Two of these lugs carry the swinging door of a furnace on its 6 mm steel front plate, so we need 30 a year.

Datum is the hinge pin's axis and the lug's top face. The plate's face lies 62 mm behind the axis, and its free edge 25 to the right. An upright steel bar, 25 wide and 20 thick, is welded on behind that edge and runs past both lugs. A frame post backs the plate from 9 to 69 left of the axis. An M12 nut on a 24 mm washer holds the plate to it, 39 left of the axis and 14 above the lower lug's top face. The pin has an M16 stud that passes down through the lug; its 34 mm collar rests on top and a nut holds it below. The door frame's upright sweeps past in front, 79 from the axis.

Door and frame weigh about 175 kg, with their centre at most 655 from the axis. One lug may have to carry all 1,720 N. With pins 902 apart, each also sees 1,250 N sideways, 35 above the top face, in whatever direction the door stands. A rib will support the upper lug. Indoor use, painted.

A flat plate standing out from the front carries this load, so the lug is laser-cut from 12 mm S235 and welded on.

Its root is 80 wide. It ends flush with the plate's edge on the right and runs 55 to the left, which puts 46 of it over the frame post; a root on the free edge alone would leave the load to the 6 mm plate between bar and post. The left side slopes in toward the pin, where less width is needed and the upright swings past.

Over the lower lug, the washer of the plate's nut leaves only 2 mm for the top weld, which needs about 6 with a throat of 4. That weld must therefore run from the right end only to 26 left of the axis. The weight pulls on the 51 that remain with 1,720 × 62/12 = 8,900 N, or 44 N/mm², which they bear. Only 17 of the 51 lie over the post, but 25 more lie on the bar behind the plate's edge. Even if the bar took the whole moment, it would see only 1,720 × 62/(25 × 20²/6) = 64 N/mm². The bottom weld still runs the full 80.

The worst case is the upper lug with the door standing straight out, when weight and sideways pull both tip it forward. At the root that gives (1,720 × 62 + 1,250 × 41)/1,920 = 82 N/mm², even without the rib.

The hole is 16.2 for the M16 stud, with at least 16 of metal round it. It is drilled in line with that of the second lug after welding, because weld distortion would otherwise set the two pins askew.

CAD program (CadQuery, mm):

```python
"""Hinge lug."""

import cadquery as cq

HINGE_LUG_ROOT = 55
HINGE_LUG_NOSE = 28
HINGE_LUG_FRONT = 32
HINGE_Y = -62
HINGE_T = 12
KNUCKLE = 25
HINGE_HOLE = 16.2
LEAD_IN = 0.5


def make_hinge_lug():
    lug = (
        cq.Workplane("XY", origin=(0, 0, -HINGE_T))
        .polyline([
            (-HINGE_LUG_ROOT, -HINGE_Y),
            (-HINGE_LUG_NOSE, -HINGE_LUG_FRONT),
            (KNUCKLE, -HINGE_LUG_FRONT),
            (KNUCKLE, -HINGE_Y),
        ])
        .close()
        .extrude(HINGE_T)
    )
    lug = lug.edges("|Z").edges("<Y").edges("<X").fillet(20)
    lug = lug.edges("|Z").edges(">X").edges("<Y").fillet(16)

    # The clearance hole for the pin's stud, drilled right through after welding, with a lead-in at the top.
    return (
        lug.faces(">Z")
        .workplane(origin=(0, 0, 0))
        .cskHole(HINGE_HOLE, HINGE_HOLE + 2 * LEAD_IN, 90)
    )


result = make_hinge_lug()
```
